- Wearing piece under the cam of a lid latch. 8,000 a year, two per machine.
- Datum: the top of a stainless seat, 13 mm across, on which it lies.
- A 4 mm rod passes up through the middle and slides 2.4 mm.
- Cam: stainless, 7 mm radius, in two cheeks that reach from 3 to 5.75 mm on either side of the rod's axis. It turns on the piece under load at every opening and closing.
- Shut, the cam rests 3 mm above the datum. It lies there on a flat that covers only the half toward the lever's handle.
- Load when shut: 290 N.
- No grease is allowed: flour would stick to it.

Stainless rubbing on stainless without grease would gall, so this is a plastic ring. PA6-GF30 slides dry on the cam, and its glass keeps it from creeping much under a latch that stays shut for days.

It is 13 mm across, like its seat, and 3 mm thick. The bore is 4.3 mm: free on the rod, and still well inside the cam's cheeks, which start 3 mm from the axis.

When shut, the cam's flat covers about 18 mm² of the top, but the load doesn't spread evenly over it. The lever turns on a pin through the rod, so the push comes in line with the rod's axis, only 0.2 mm from the flat's edge. Reckon it as the line contact that the round cam makes while it turns: the cheeks bear on 2 x 2.6 = 5.2 mm, so 290 N gives 56 N/mm. With 6000 MPa for the moist plastic's modulus, Hertz's formula gives a strip 0.55 mm wide, with 102 MPa on average and 130 MPa at its middle. Such a contact starts to yield at about 1.7 times the yield stress, or 170 MPa for moist PA6-GF30 of 100 MPa, so the ring holds. Over days the strip creeps wider, and the cam sinks in by a few hundredths of a millimetre. The upper edge is rounded to 0.5 mm and the side leans in toward the top, which takes the sharp corner away from the cam and lets the ring leave its mould. Being round, it may turn on the rod and needs no fitting in a set position.

The model, in CadQuery:

```python
"""Cam pad."""

import cadquery as cq

ROD_D = 4
PAD_D = 13
PAD_H = 3

bore, r = ROD_D / 2 + 0.15, PAD_D / 2

profile = (
    cq.Sketch()
    .polygon([(bore, 0), (r, 0), (r - 0.05, 1.2), (r - 0.5, PAD_H), (bore, PAD_H), (bore, 0)])
    .vertices(cq.selectors.NearestToPointSelector((r - 0.05, 1.2, 0)))
    .fillet(2)
    .reset()
    .vertices(cq.selectors.NearestToPointSelector((r - 0.5, PAD_H, 0)))
    .fillet(0.5)
    .reset()
)

pad = cq.Workplane("XZ").placeSketch(profile).revolve(360, (0, 0, 0), (0, 1, 0))

result = pad
```
